Behind the coils of a 200 V motor, four copper bars join the coil ends. One part has to carry these bars, keep them apart, and anchor the power leads. Its datum is the face that lies on the coils' insulators; depth runs away from them.

- Twelve insulator cheeks support it between radius 52.2 and 53.7. Each cheek has a notch 4 mm wide and 2.5 mm deep, every 30° from 0°.
- Bars: curved strips on edge, 0.8 mm thick and 3.5 mm high, at radii 47.2, 50.7, 54.2 and 57.7. They are laid in from behind, and tabs on them stand further out.
- Coil wires rise at radius 44.5.
- Four 2.6 mm leads are tied down at radius 40, 82°, with a strap 2.5 mm wide and 1 mm thick.
- The housing's wall comes in to radius 61.6.
- 120 °C, flame retardant, 20,000 a year.

The bars are live at different phases, so each gets its own groove. The grooves are 1.15 mm wide for 0.8 mm strip, which lets a slightly untrue bar drop in. The bars lie 0.8 mm below the tops of the walls. From one bar to the next, the path over a wall is 0.8 + 2.2 + 0.8 = 3.8 mm, and 3.0 mm beside a tab.

The floor is 1.8 mm thick and the whole ring 6.1 mm high. It runs from radius 45.3, just outside the rising wires, to 59.5, which leaves about 2 mm to the housing.

Six lugs, 3.9 mm wide and 2 mm long, drop into every other notch and stop the ring from turning. At 82° an eye reaches inward, with a 2 mm bar at radius 40 for the strap, so a pull on the leads ends there and not at their joints.

All grooves open the same way, with 1° of draft, and the ring's sides and the eye have 0.7°, so a plain two-part mould makes it. Flame-retardant PBT with 30 % glass stands the heat.

CAD program (CadQuery, mm):

```python
"""Connection ring. Lies on the outer cheeks at z = 0, with four grooves that open to -z, and an eye for the leads' tie."""

import math
import cadquery as cq

SLOTS = 12
CAP_WALL = 1.5
CAP_NOTCH = (4, 2.5)
COIL_X = (43.7, 52.2)
RING_R = (45.3, 59.5)
RING_FLOOR = 1.8
BAR_H = 3.5
BAR_SUNK = 0.8  # below the walls between the bars
BAR_SLOT = 1.15
LUG_AT = (40, 82)  # radius and angle of the bar that the leads are tied to
LUG_WALL = 2
LUG_EYE = 3.4
BARS = {"Star": (47.2, (1, 2, 5, 6, 9, 10), None), "U": (50.7, (0, 7), 97), "V": (54.2, (3, 8), 107), "W": (57.7, (-1, 4), 114)}


def lean(depth, angle):
    return depth * math.tan(math.radians(angle))


CAP_X = (COIL_X[0] - CAP_WALL, COIL_X[1] + CAP_WALL)
RING_H = RING_FLOOR + BAR_H + BAR_SUNK

slope = lean(RING_H, 0.7)
section = [(RING_R[0], 0), (RING_R[0] + slope, -RING_H)]
for radius, _, _ in BARS.values():
    section += [(radius - BAR_SLOT / 2 - slope, -RING_H), (radius - BAR_SLOT / 2, -RING_FLOOR), (radius + BAR_SLOT / 2, -RING_FLOOR), (radius + BAR_SLOT / 2 + slope, -RING_H)]
section += [(RING_R[1] - slope, -RING_H), (RING_R[1], 0)]
ring = cq.Workplane("XZ").polyline(section).close().revolve(360, (0, 0, 0), (0, 1, 0))

tabs = (
    cq.Sketch()
    .parray(CAP_X[1] - CAP_WALL / 2 + 0.2, 0, 360, SLOTS // 2)
    .rect(CAP_WALL, CAP_NOTCH[0] - 0.1)
    .reset()
    .vertices()
    .fillet(0.5)
)
ring = ring.union(cq.Workplane("XY").placeSketch(tabs).extrude(CAP_NOTCH[1] - 0.5, taper=3))

# x runs outwards through the lug, z down
lug_angle = math.radians(LUG_AT[1])
lug_plane = cq.Plane(origin=(0, 0, 0), xDir=(math.cos(lug_angle), math.sin(lug_angle), 0), normal=(0, 0, -1))
lug_outside = cq.Sketch().rect(RING_R[0], LUG_EYE + 2 * LUG_WALL).vertices().fillet(LUG_WALL)
lug_inside = cq.Sketch().rect(RING_R[0], LUG_EYE).vertices().fillet(0.4)
eye = (
    cq.Workplane(lug_plane)
    .center(LUG_AT[0] + LUG_WALL / 2 + RING_R[0] / 2, 0)
    .placeSketch(lug_inside)
    .extrude(RING_H, taper=-0.7)
)
lug = (
    cq.Workplane(lug_plane)
    .center(LUG_AT[0] - LUG_WALL / 2 + RING_R[0] / 2, 0)
    .placeSketch(lug_outside)
    .extrude(RING_H, taper=0.7)
    .cut(eye)
    .intersect(cq.Workplane("XY").circle(RING_R[0] + 0.5).extrude(-RING_H))
)

result = ring.union(lug)
```
